- Keeps a fingertip out of the point where a toothed belt runs onto its idler, under the beam of a small printer.
- Datum: the idler's vertical axis, z = 0 at the beam's underside. The belt leaves toward +x.
- Idler: flanges 18 mm in diameter.
- Belt: 6 mm wide, its middle at z = -18.5; the two runs' inner faces lie at y = ±6.1 between the teeth, which stand 0.75 mm further in.
- An M3 axle screw comes down through the beam. The idler's pillar has a round foot, 20 mm in diameter, whose upper face lies at z = -1.5 and is drawn upward by the axle.
- A post's wall stands at x = -10.5, parallel to y.
- Load: a finger pushing with 10 N toward the idler.
- Damp room, wiped. 300 a year.

The space between pillar and beam is 1.5 mm, so the guard can be a 1.5 mm stainless plate clamped there by the axle that is already present. It needs no screw of its own.

The plate is 20 mm square with a 3.4 mm hole. One edge lies 0.5 mm from the post's wall, so the plate can turn only about 3° before a corner touches, or about 4.7° when the hole's play lets it sit 0.2 mm further from the wall.

A finger 8 mm wide folds down between the belt runs, with 1.4 mm to the teeth of each. Turning moves it by at most 1.1 mm, even with the hole's 0.2 mm of play round the axle, so it stays off the belt. Its inner face stands 2.5 mm from the idler's flange, and it reaches the belt's lower edge at z = -21.5.

A 10 N push at the tip acts 20.75 mm below the middle of the plate's thickness, and bends the finger most where it leaves the plate: 10 x 20.75 / (8 x 1.5² / 6) = 69 MPa, well inside what 304 takes.

CAD program (CadQuery, mm):

```python
"""Idler guard. Keeps fingers from the nip at the X idler: the idler's pillar clamps it, and the post's web keeps it from turning far."""

import cadquery as cq

SHEET = 1.5
BEND = 2 * SHEET  # outside radius of a bend in SHEET
CLEAR = {3: 3.4, 4: 4.5, 5: 5.5}  # clearance holes
DECK = 78
BELT_WIDTH = 6
BELT_DROP = 17
IDLER_FLANGE = 18
PILLAR_FOOT = (20, 3)
GUARD_WIDTH, GUARD_GAP = 8, 2.5  # a finger between the X belt's runs, so far from each wheel's flange
BRIDGE_HEIGHT = 132
BEAM_TOP = DECK + BRIDGE_HEIGHT
UNDER_BEAM = BEAM_TOP - SHEET
X_BELT_Z = UNDER_BEAM - SHEET - BELT_DROP


def nip_finger(face):
    """Hangs between the X belt's runs from a flange under z = 0; its outside lies at x = face."""
    root = face - BEND - SHEET
    tip = X_BELT_Z - BELT_WIDTH / 2 - UNDER_BEAM
    return (
        cq.Workplane("XZ")
        .moveTo(root, 0)
        .lineTo(face - BEND, 0)
        .tangentArcPoint((face, -BEND), relative=False)
        .lineTo(face, tip)
        .lineTo(face - SHEET, tip)
        .lineTo(face - SHEET, -BEND)
        .tangentArcPoint((face - BEND, -SHEET), relative=False)
        .lineTo(root, -SHEET)
        .close()
        .extrude(GUARD_WIDTH / 2, both=True)
        .faces("<Z")
        .edges("|X")
        .fillet(2)
    )


guard = (
    cq.Workplane("XY")
    .rect(PILLAR_FOOT[0], PILLAR_FOOT[0])
    .extrude(-SHEET)
    .edges("|Z")
    .fillet(1)
    .faces(">Z")
    .workplane(origin=(0, 0, 0))
    .hole(CLEAR[3])
    .union(nip_finger(IDLER_FLANGE / 2 + GUARD_GAP + SHEET))
)

result = guard
```
